- Adds lift behind the road wheels of a floating tracked robot.
- Datum: y aft from the middle wheel's axle, z up from the ground.
- It lies on a flat side frame; the wheels' inner faces are 27 mm off it. The frame has windows, and between the arms it ends at z 90; below that, the hull's flat side lies 6 mm further in, and from z 64 down the side of its foam pontoon, flush with it. M5 studs stand 9 mm out at (-118, 139) and (-40, 125).
- Swing arms, 20 mm wide, pivot at y -175, -32 and 111, z 103. Each wheel leg is 50 mm long, 40° aft of straight down, and swings up 22°. The spring legs of the last two mirror it forward.
- Springs, 14 mm thick, run from those legs' ends to (-119, 119) and (24, 119).
- The slack upper chain hangs to about z 130 near y 30; the lower one rises to z 29.
- A hull fitting reaches y -162 at z 136.
- Mud and stones must fall out. Ten a year.

All the room left between frame, arms and springs should displace water and weigh next to nothing. Closed-cell PVC foam of 50 kg/m³ does that and routes easily.

The block is 23 mm thick, which leaves 4 mm to the wheels. Its outline keeps at least 3 mm from arms and springs over their whole swing, and 4 mm from the slack upper chain. It starts at y -155, clear of the hull fitting, and stays above z 38, 9 mm over the lifted lower chain. The spring that ends at y 24 closes off its aft end.

Round each arm the cut-out is open below, so mud drops out and can't pack. This leaves some narrow necks, the weakest places, so the foam is glued flat to the frame and should carry no load of its own. But two lobes between the arms hang 52 mm below the frame's edge, on roots about 17 mm wide. With the 6 mm gap behind them left open, a wedged stone could snap them off. So a pad of the same foam, 6 mm thick, is glued behind each, and then to the sides of hull and pontoon. It has the lobe's full outline, up to 1 mm under the frame; a smaller pad would leave a ledge where mud stays.

The routed block fits both sides of the robot. The pads go on the face toward the hull, so half of the floats are left ones and half right ones. The program draws a left one.

Two 5.4 mm holes fit over the studs. They locate the block and take knocks off the glue. Outer corners are rounded to 3 mm.

CAD program (FreeCAD, mm):

```python
"""Front side float. x here is the brief's y, y is its z, and z runs through the thickness. The outline is drawn for this float and a rear one together; which = 0 picks this one."""

import FreeCAD as App
import Part
from FreeCAD import Vector
from math import asin, atan2, cos, degrees, dist, pi, radians, sin, sqrt

HULL_X = 118
TRACK_X = 179
PLATES = 55
PLATE = (95, 24, 2.5)
PITCH = 12.7
LINK_H = 9.9
TAB_H = 6.5
TEETH = 9
PITCH_R = PITCH / 2 / sin(pi / TEETH / 2)
AXLE_Z, DRIVE_Y = 119, 284
WHEEL_D = 125
WHEEL_W = 24.5
WHEEL_GAP = 7
WHEEL_PITCH = 143
WHEEL_Y, WHEEL_Z, WHEEL_FACE = [-WHEEL_PITCH, 0, WHEEL_PITCH], PLATE[2] + WHEEL_D / 2, WHEEL_GAP / 2 + WHEEL_W
RETURN_D = 38
RETURN_Y = (-121, 180)
RETURN_Z = 163
FLOAT_GAP = 4
SIDE_FLOAT_Y, SIDE_FLOAT_Z, SIDE_FLOAT_R = (-155, 210), (38, 148), 3
SIDE_FLOAT_HEEL, SIDE_FLOAT_SHOULDER = (46, 22), (32, 44)  # length and height of the two corners that are cut off aft, on the rear float only
SIDE_FLOAT_STUDS, SIDE_FLOAT_HOLE = ([(-118, 139), (-40, 125)], [(103, 125), (189, 85)]), 5.4  # two studs in the frame locate each, and take knocks off its glue
FRAME_T = 6
FRAME_X = HULL_X + FRAME_T
SIDE_FLOAT_T = TRACK_X - WHEEL_FACE - FLOAT_GAP - FRAME_X
FRAME_H = 58
PAD_TOP = AXLE_Z - FRAME_H / 2 - 1  # just under the frame's edge
LEG_L = 50
LEG_SPREAD = 40
LEG_W = 20
ARM_SWING = 22
LEG_DY, LEG_DZ = LEG_L * sin(radians(LEG_SPREAD)), LEG_L * cos(radians(LEG_SPREAD))
PIVOTS = [(y - LEG_DY, WHEEL_Z + LEG_DZ) for y in WHEEL_Y]
FRONT_LEG_L = 38
FRONT_LEG_SPREAD = 65
SPRING_LEGS = [(FRONT_LEG_L, FRONT_LEG_SPREAD), (LEG_L, LEG_SPREAD), (LEG_L, LEG_SPREAD)]
SPRING_D = 14
FRONT_SPRING_REACH = 54.5
SPRING_REACH, SPRING_LEANS = 77, (107, 135, 135)  # from pin to pin, and its angle at each wheel
SPRING_REACHES = (FRONT_SPRING_REACH, SPRING_REACH, SPRING_REACH)


def polar(centre, radius, angle):
    return centre[0] + radius * cos(radians(angle)), centre[1] + radius * sin(radians(angle))


def bearing_of(a, b):
    return degrees(atan2(b[1] - a[1], b[0] - a[0]))


def band_of(wheels):
    """A band laid anticlockwise round wheels (centre, radius): for each, the angle where it runs on, its sweep, and the straight that follows."""
    pairs = list(zip(wheels, wheels[1:] + wheels[:1]))
    leaves = [bearing_of(a, b) + degrees(asin((r - s) / dist(a, b))) - 90 for (a, r), (b, s) in pairs]
    return [(a, r, leaves[k - 1] % 360, (leaves[k] - leaves[k - 1]) % 360, sqrt(dist(a, b) ** 2 - (r - s) ** 2)) for k, ((a, r), (b, s)) in enumerate(pairs)]


def band_length(band):
    return sum(r * radians(sweep) + straight for _, r, _, sweep, straight in band)


def on_band(band, run, inward=0):
    run %= band_length(band)
    for centre, r, start, sweep, straight in band:
        if run <= r * radians(sweep):
            return polar(centre, r - inward, start + degrees(run / r))
        run -= r * radians(sweep)
        if run <= straight + 1e-9:
            return polar(polar(centre, r - inward, start + sweep), run, start + sweep + 90)
        run -= straight


def root_of(error, low, high):
    """Where a falling function passes zero."""
    for _ in range(32):
        middle = (low + high) / 2
        low, high = (middle, high) if error(middle) > 0 else (low, middle)
    return middle


def track_band(idler_y, front, rear):
    """The line of the chain's pins, with the end wheels at these places."""
    wheel_r, return_r = WHEEL_D / 2 - TAB_H, RETURN_D / 2 - TAB_H + 0.6
    return band_of([(rear, wheel_r), ((DRIVE_Y, AXLE_Z), PITCH_R), ((RETURN_Y[1], RETURN_Z), return_r), ((RETURN_Y[0], RETURN_Z), return_r),
                    ((idler_y, AXLE_Z), PITCH_R), (front, wheel_r)])


def wheels_at(swing):
    return [polar(pivot, LEG_L, 270 + LEG_SPREAD + swing) for pivot in PIVOTS]


def tips_at(swing):
    """Where the springs hook onto the arms."""
    return [polar(pivot, length, 270 - spread + swing) for pivot, (length, spread) in zip(PIVOTS, SPRING_LEGS)]


def chain_on(idler_y):
    """The chain's pins round the running gear, and by how much they fall short of closing the loop. A plate lies flat under each end wheel."""
    flat = (round(2 * WHEEL_PITCH / (2 * PITCH)) + 0.5) * PITCH
    band = track_band(idler_y, (-flat, WHEEL_Z), (flat, WHEEL_Z))
    pins, run = [], -PITCH
    for _ in range(2 * PLATES):
        pins.append(on_band(band, run))
        run += PITCH
        for _ in range(3):
            run += PITCH - dist(pins[-1], on_band(band, run))
    return pins, band_length(band) - PITCH - run


IDLER_Y = root_of(lambda y: chain_on(y)[1], -300, -270)
TAUT, BUMPED = (track_band(IDLER_Y, *wheels_at(swing)[::2]) for swing in (0, ARM_SWING))
SAG_R = sqrt((RETURN_Y[1] - RETURN_Y[0]) ** 3 / 24 / (band_length(TAUT) - band_length(BUMPED)))
SAG_CENTRES = [polar(polar(centre, r + sqrt(SAG_R ** 2 - span ** 2 / 4), start + sweep), span / 2, start + sweep + 90) for centre, r, start, sweep, span in TAUT[1:4]]
ANCHORS = [polar(tip, reach, lean) for tip, reach, lean in zip(tips_at(0), SPRING_REACHES, SPRING_LEANS)]


def polygon_face(*points):
    return Part.Face(Part.makePolygon([Vector(x, y, 0) for x, y in points + points[:1]]))


def suspension_room(n):
    """What an arm and its spring sweep, with a gap all round. It is open below, so that mud and stones fall out."""
    pivot, anchor = PIVOTS[n], ANCHORS[n]
    tip, swung_tip, axle, swung_axle = (places(swing)[n] for places in (tips_at, wheels_at) for swing in (0, ARM_SWING))
    arm = polygon_face(pivot, tip, swung_tip, (swung_tip[0], 0), (axle[0], 0), axle, swung_axle)
    spring = polygon_face(anchor, tip, swung_tip)
    return [arm.makeOffset2D(LEG_W / 2 + FLOAT_GAP), spring.makeOffset2D(SPRING_D / 2 + FLOAT_GAP)]


which = 0

(fore, aft), (low, high), heel, shoulder = SIDE_FLOAT_Y, SIDE_FLOAT_Z, SIDE_FLOAT_HEEL, SIDE_FLOAT_SHOULDER
both = polygon_face((fore, high), (fore, low), (aft - heel[0], low), (aft, low + heel[1]), (aft, high - shoulder[1]), (aft - shoulder[0], high))
for n in range(len(PIVOTS)):
    for room in suspension_room(n):
        both = both.cut(room)
for x, y in SAG_CENTRES:
    both = both.cut(Part.Face(Part.Wire(Part.makeCircle(SAG_R + LINK_H / 2 + FLOAT_GAP, Vector(x, y, 0)))))

outline = sorted(both.Faces, key=lambda f: f.CenterOfMass.x)[which]
outline = outline.makeOffset2D(-SIDE_FLOAT_R).makeOffset2D(SIDE_FLOAT_R)
block = outline.extrude(Vector(0, 0, SIDE_FLOAT_T))
for x, y in SIDE_FLOAT_STUDS[which]:
    block = block.cut(Part.makeCylinder(SIDE_FLOAT_HOLE / 2, SIDE_FLOAT_T, Vector(x, y, 0)))

# Pads as thick as the frame back the two lobes that hang below it. This is a left float; a right one has them on its other face
hanging = outline.cut(Part.makePlane(2 * aft, high, Vector(-aft, PAD_TOP, 0)))
lobes = sorted(hanging.Faces, key=lambda f: f.CenterOfMass.y)[:2]  # leaves out the small tip between spring and arm
block = block.multiFuse([lobe.extrude(Vector(0, 0, -FRAME_T)) for lobe in lobes])

result = block.removeSplitter()
Part.show(result)
```
